Each toy transmitter has two function buttons on its top edge, with a bright metallic look; that makes 200,000 a year.

The button works a tactile switch whose round pin is 3.5 mm in diameter. Take the end of that pin as zero, upward positive. The switch body's face is at −4.5 mm. The pin moves 0.25 mm at 1.6 N and returns by itself.

The case's top wall runs from about 4.3 to 5.4 mm on the button's axis, with a 10.7 mm round opening. The opening is split between two case halves, which close around the button after it is on the switch. A child must not be able to pull the button out.

The case closes around the button, so a flange can do the retaining. It is 11.8 mm across, behind a 10.7 mm opening, and cannot be pulled through. The 10 mm cap has 0.35 mm of clearance all round and ends at 7.4 mm, about 2 mm proud of the case.

A central stem presses onto the switch pin, 0.05 mm tight over 2.3 mm, with a flared mouth to start it. The stem ends at −2.6 mm, leaving 1.9 mm above the switch body for a 0.25 mm stroke.

ABS takes chrome plating well. The socket is masked, since plating would tighten the fit. The cap is cored around the stem to avoid sink marks, which would show in a bright surface. The core runs up to 5 mm and leaves a face of 1.4 mm on a 1.15 mm skirt; a core that stopped at 4 mm would leave the face 2.4 mm thick, and it could sink. A 5.5 mm stem with a narrow bore above the pin would have a wall 1.7 mm thick where it meets that face, and would draw a ring into it. So the stem is 5 mm across at its root, and its bore runs on above the pin, narrowing to 3.3 mm across, with a cross of 0.8 mm ribs in it to stop the pin; that leaves a wall of 0.85 mm, about 0.6 of the face. The bore's end rises toward the middle, under the domed face, where a flat end would leave 1.8 mm. The stem narrows to 4.9 mm at its mouth, so that it draws from the mould; the wall around the pin is then 0.7 mm thick. The mould parts at the top of the flange, hidden inside the case.

The model, in CadQuery:

```python
"""Shoulder button."""

import cadquery as cq

TACT_BUTTON_D = 3.5
BUTTON_D = 10
BUTTON_TOP_Y = 137.4
BUTTON_FLANGE_Y = 132.4
BUTTON_SWITCH_Y, BUTTON_SWITCH_REACH = 122, 8


def make_shoulder_button():
    """Its axis is z, which runs up the transmitter; the end of the switch pin lies at z = 130."""
    r, top, flange, stem = BUTTON_D / 2, BUTTON_TOP_Y, BUTTON_FLANGE_Y, BUTTON_SWITCH_Y + BUTTON_SWITCH_REACH
    grip = TACT_BUTTON_D / 2 - 0.025
    button = (
        cq.Workplane("XZ")
        .moveTo(0, top)
        .radiusArc((2.4, top - 0.9), 3.7)
        .polyline([(r - 0.7, top - 1.1), (r - 0.1, top - 1.7), (r, flange), (r + 0.9, flange), (r + 0.88, flange - 1), (r - 1.1, flange - 1),
                   (r - 1.2, flange + 2.6), (2.5, flange + 2.6), (2.43, stem - 2.6), (grip + 0.2, stem - 2.6), (grip, stem - 2.3), (grip, stem), (1.65, top - 1.8), (0, top - 1.4)],
                  includeCurrent=True)
        .close()
        .revolve(360, (0, 0, 0), (0, 1, 0))
    )
    # a cross of ribs in the bore stops the pin; they thicken toward the face, for draft
    rib = (
        cq.Workplane("YZ")
        .polyline([(-0.35, stem), (0.35, stem), (0.4, top - 1.3), (-0.4, top - 1.3)])
        .close()
        .extrude(2, both=True)
    )
    return button.union(rib).union(rib.rotate((0, 0, 0), (0, 0, 1), 90))


result = make_shoulder_button()
```
